This is the link between the elbow and the wrist of a 3 kg robot arm. It joins two castings whose shoulders face each other 133 mm apart, and a cable runs through it.

- Elbow end: shoulder 85 mm across, with a stub 72 mm in diameter and 9 long.
- Wrist end: shoulder 81 mm across, stub 68 by 9.
- Each stub has eight radial M2.5 threads, 4 mm from its shoulder, the first 22.5° from a dowel.
- The dowels are 3 mm, stand 2 mm proud along the link, and lie on the same side at radii of 38.65 and 36.65.
- A rubber ring, 5 mm wide and 1.4 thick, hides each row of screws.

It sees up to 70 N m of bending. The two ends must not shift against the stubs, or the arm loses its calibration. Build rate: 800 a year.

Bending and a clear bore call for a tube. In A356, gravity die cast round a sand core, it can swell at the ends for the screws and narrow between them. The waist is 73 mm outside with a 3.5 mm wall, so 70 N m gives 70,000 / 12,700 = 5.5 MPa.

Both ends are turned to fit the stubs, and the stubs alone centre the link. The dowels therefore stand in radial slots, 3.05 by 3.5 mm, and only set the angle. A round hole would fight the stub for position.

The screw heads sit in 4.9 mm counterbores with 2.6 mm of metal under them. These stay within the 5 mm grooves, 1.2 mm deep, that hold the rubber rings. Bonding the stubs as well stops the link from slipping within the screws' clearance holes.

The model, in build123d:

```python
"""Forearm."""

import math
from dataclasses import dataclass
from build123d import *

FOREARM = 230
CLEARANCE = {2.5: 2.9, 3: 3.4, 4: 4.5, 6: 6.6}
LINK_COUNTERBORE = {2.5: 4.9, 3: 5.9}  # stays under the narrow ring, and leaves the head as much room as the shank has
LEAD_IN = 0.5
PIN_SLIP = 3.05
PIN_SLOT, PIN_SLOT_DEPTH = 3.5, 3  # a link's spigot centres it, so its dowel stands in a radial slot and only clocks it
RING_T = 1.2
RING_LAND = 1.5
LINK_SEAT = 6.5
LINK_WALL = 3.5


@dataclass(eq=False)
class FixedSeam:
    """Where a long link sits on a housing's spigot; a narrow ring covers the radial screws."""
    name: str
    d: float
    shoulder: float  # from the joint's axis
    ring: float
    thread: float
    count: int

    def __post_init__(self):
        self.spigot_d, self.spigot_l = self.d - 2 * LINK_SEAT, self.ring + 4
        self.screw_z = RING_LAND + self.ring / 2
        self.seat_r = self.d / 2 - RING_T - self.thread - 0.2


KNUCKLE_SEAM = FixedSeam("Knuckle", d=85, shoulder=48, ring=5, thread=2.5, count=8)
WRIST_SEAM = FixedSeam("Wrist", d=81, shoulder=49, ring=5, thread=2.5, count=8)
FOREARM_WAIST = [(41, 24), (36.5, 62), (38, 100)]
UP = (Align.CENTER, Align.CENTER, Align.MIN)
DOWN = (Align.CENTER, Align.CENTER, Align.MAX)
SECTION = Plane(origin=(0, 0, 0), x_dir=(-1, 0, 0), z_dir=(0, 1, 0))  # radius across, z up
CUT = Mode.SUBTRACT


def polar(r, angle, z=0):
    return (r * math.cos(math.radians(angle)), r * math.sin(math.radians(angle)), z)


def spaced(count, phase=0):
    return [(k + phase) * 360 / count for k in range(count)]


def frame(origin, z, x):
    return Location(Plane(origin=origin, z_dir=z, x_dir=x))


def radial(r, angle, z):
    """A place on a cylinder, with its own z pointing outward."""
    return frame(polar(r, angle, z), polar(1, angle), (0, 0, 1))


def broken(points):
    """A turned outline (r, z); a third number breaks that corner by so much."""
    out = []
    for before, here, after in zip([points[-1], *points], points, [*points[1:], points[0]]):
        if len(here) == 2:
            out.append(here)
            continue
        for other in (before, after):
            share = here[2] / math.dist(here[:2], other[:2])
            out.append((here[0] + (other[0] - here[0]) * share, here[1] + (other[1] - here[1]) * share))
    return out


def profile(points):
    with BuildSketch(SECTION) as sketch:
        with BuildLine():
            Polyline(*broken(points), close=True)
        make_face()
    return sketch.sketch


def ring_outline(bore, outside, z0, z1):
    return [(bore / 2, z0), (outside / 2, z0), (outside / 2, z1), (bore / 2, z1)]


def link_screw_places(seam):
    return [radial(seam.seat_r, a, seam.screw_z) for a in spaced(seam.count, 0.5)]


def link_pin_place(seam):
    """Where a fixed seam's dowel, which lies along the link, leaves the housing's shoulder."""
    return Pos(seam.d / 2 - (LINK_SEAT + RING_T) / 2, 0, 0)


def link_length(span, low, high):
    return span - low.shoulder - high.shoulder


def link_ends(span, low, high):
    return (low, Location()), (high, Pos(0, 0, link_length(span, low, high)) * Rot(180, 0, 0))


def link_section(span, low, high, waist, inset=0, stock=0):
    """The waisted skin of a link, or with inset the room inside it."""
    length = link_length(span, low, high)
    r0, r1, z0, z1 = low.d / 2, high.d / 2, low.spigot_l - 2, length - high.spigot_l + 2
    first, last = [(r0, -stock)], [(r1, length + stock)]
    if inset:
        neck = LINK_SEAT + 1
        first, last = [(r0 - neck, -20), (r0 - neck, z0 + 3)], [(r1 - neck, z1 - 3), (r1 - neck, length + 20)]
        r0, r1, z0, z1 = r0 - 0.8, r1 - 0.4, z0 + 10, z1 - 10
    curve = [(r - inset, z) for r, z in [(r0, z0), *waist, (r1, z1)]]
    with BuildSketch(SECTION) as sketch:
        with BuildLine():
            Spline(*curve, tangents=None if inset else [(0, 1), (0, 1)])
            Polyline(curve[-1], *last, (0, last[-1][1]), (0, first[0][1]), *first, curve[0])
        make_face()
    return sketch.sketch


def link_end_cutter(seam):
    r = seam.spigot_d / 2
    with BuildPart() as cutter:
        revolve(profile([(0, 0), (r + LEAD_IN, 0), (r, LEAD_IN), (r, seam.spigot_l + 5), (0, seam.spigot_l + 5)]), Axis.Z)
        revolve(profile(ring_outline(seam.d - 2 * RING_T, seam.d + 2, RING_LAND, RING_LAND + seam.ring)), Axis.Z)
        with Locations(*link_screw_places(seam)):
            Cylinder(LINK_COUNTERBORE[seam.thread] / 2, seam.thread + 1, align=UP)
            Cylinder(CLEARANCE[seam.thread] / 2, 5, align=DOWN)
        with BuildSketch():
            with Locations(link_pin_place(seam)):
                SlotOverall(PIN_SLOT, PIN_SLIP)
        extrude(amount=PIN_SLOT_DEPTH)
    return cutter.part


span = FOREARM
low = KNUCKLE_SEAM
high = WRIST_SEAM
waist = FOREARM_WAIST

with BuildPart() as part:
    revolve(link_section(span, low, high, waist), Axis.Z)
    revolve(link_section(span, low, high, waist, LINK_WALL), Axis.Z, mode=CUT)
    for seam, at in link_ends(span, low, high):
        add(at * link_end_cutter(seam), mode=CUT)

result = part.part
```
